- A left-handed propeller for a flooded, gearless motor; right-handed ones elsewhere on the drone balance its torque.
- It must give 55 N standing still, from no more than 0.6 N·m at 3,600 rpm, and work in both directions.
- Datum: the rotor's end face, on its axis. The rotor is 35 mm across and reaches 27 mm back from there; a fixed hub starts at 28 mm.
- On that face: a boss 10 mm across and 7.5 mm high, and two M3 threads, opposite each other at 9 mm radius.
- Duct throat: 79 mm across, from 7 to 27 mm behind the datum.
- The nose cone upstream is 39 mm across. A guard lies 5.5 mm beyond the datum.
- Sea water, with sand in it.
- 150 a year.

Thrust in a duct depends on a close tip, so I go to 76 mm across and leave 1.5 mm all round for play and sand. Three blades with 88 mm of pitch should turn about 0.53 N·m into 55 N; that is to be tested. Their sections are ellipses, the same from both sides, because the propeller also runs backwards.

Sintered PA12 forms twisted blades without a mould. Each blade takes about 18 N of thrust and 6 N of drag. At the root, 23 mm wide and 3 mm thick, that bends it with about 8 MPa, which nylon bears easily.

The hub is a cup, 39 mm across to match the nose cone, that slips over the rotor with 0.2 mm of play and a wider mouth. Its 2.5 mm end web has a hole for the boss. Two M3 screws carry the torque: 0.53 / 0.018 = 29 N each. A worn propeller changes without touching the rotor.

The part in FreeCAD (millimetres):

```python
"""Left propeller. The datum, the rotor's end face, lies at z = 17; z points toward the guard."""

import math
import FreeCAD as App
import Part
from FreeCAD import Vector

DUCT_HALF = 22
HUB_R = 19.5
TUBE_END = 9.5
SLEEVE = (5, 7, 5, 14, 1)
THRUST_WASHER = (5.1, 14, 0.5)
SHAFT_BOSS = (10, 24.5)
END_PLAY = 0.15
ROTOR_D = 35
ROTOR_Z = (-10, 13)
ROTOR_HUB_Z, PROP_SCREW_R, PROP_WEB = (TUBE_END + SLEEVE[4] + END_PLAY + THRUST_WASHER[2], 17), 9, 2.5
PROP_R, PROP_PITCH, PROP_Z = 38, 88, 3
BLADE = [(15, 19, 3.4), (23, 27, 2.8), (31, 31, 2.2), (40, 24, 1.6)]  # radius, chord, thickness
CLEAR = {3: 3.4, 4: 4.5, 5: 5.5, 6: 6.6}
Z = Vector(0, 0, 1)


def polar(r, angle, z=0):
    return Vector(r * math.cos(math.radians(angle)), r * math.sin(math.radians(angle)), z)


def bore(places, d, depth):
    """Holes that go depth into the face at each place."""
    return [Part.makeCylinder(d / 2, depth, place - Z * depth) for place in places]


def rod(d, z0, z1):
    return Part.makeCylinder(d / 2, abs(z1 - z0), Vector(0, 0, min(z0, z1)))


PROP_SCREWS = [polar(PROP_SCREW_R, a, ROTOR_HUB_Z[1] + PROP_WEB) for a in (0, 180)]


def make_right_propeller():
    top = ROTOR_HUB_Z[1]
    sections = []
    for r, chord, thick in BLADE:
        slope = math.atan(PROP_PITCH / (2 * math.pi * r))
        center = Vector(r, 0, PROP_Z)
        along = Vector(0, math.cos(slope), math.sin(slope))
        across = Vector(0, -math.sin(slope), math.cos(slope))
        ellipse = Part.Ellipse(center + along * (chord / 2), center + across * (thick / 2), center)
        sections.append(Part.Wire([ellipse.toShape(start, start + math.pi) for start in (0, math.pi)]))
    blade = Part.makeLoft(sections, True, False, False, 8)

    # The cylinder's seam is turned away from the blade, so the tip stays one face
    blade = blade.common(rod(2 * PROP_R, -DUCT_HALF, DUCT_HALF).rotated(Vector(0, 0, 0), Z, 180))
    blades = [blade.rotated(Vector(0, 0, 0), Z, angle) for angle in (0, 120, 240)]

    propeller = rod(2 * HUB_R, ROTOR_Z[0], top + PROP_WEB).multiFuse(blades)
    return propeller.cut([
        Part.makeCone(ROTOR_D / 2 + 0.6, ROTOR_D / 2 + 0.2, 1, Vector(0, 0, ROTOR_Z[0])),
        rod(ROTOR_D + 0.4, ROTOR_Z[0] + 1, top),
        rod(SHAFT_BOSS[0] + 0.4, top, top + PROP_WEB),
        *bore(PROP_SCREWS, CLEAR[3], PROP_WEB),
    ])


result = make_right_propeller().mirror(Vector(0, 0, 0), Vector(0, 1, 0))
Part.show(result)
```
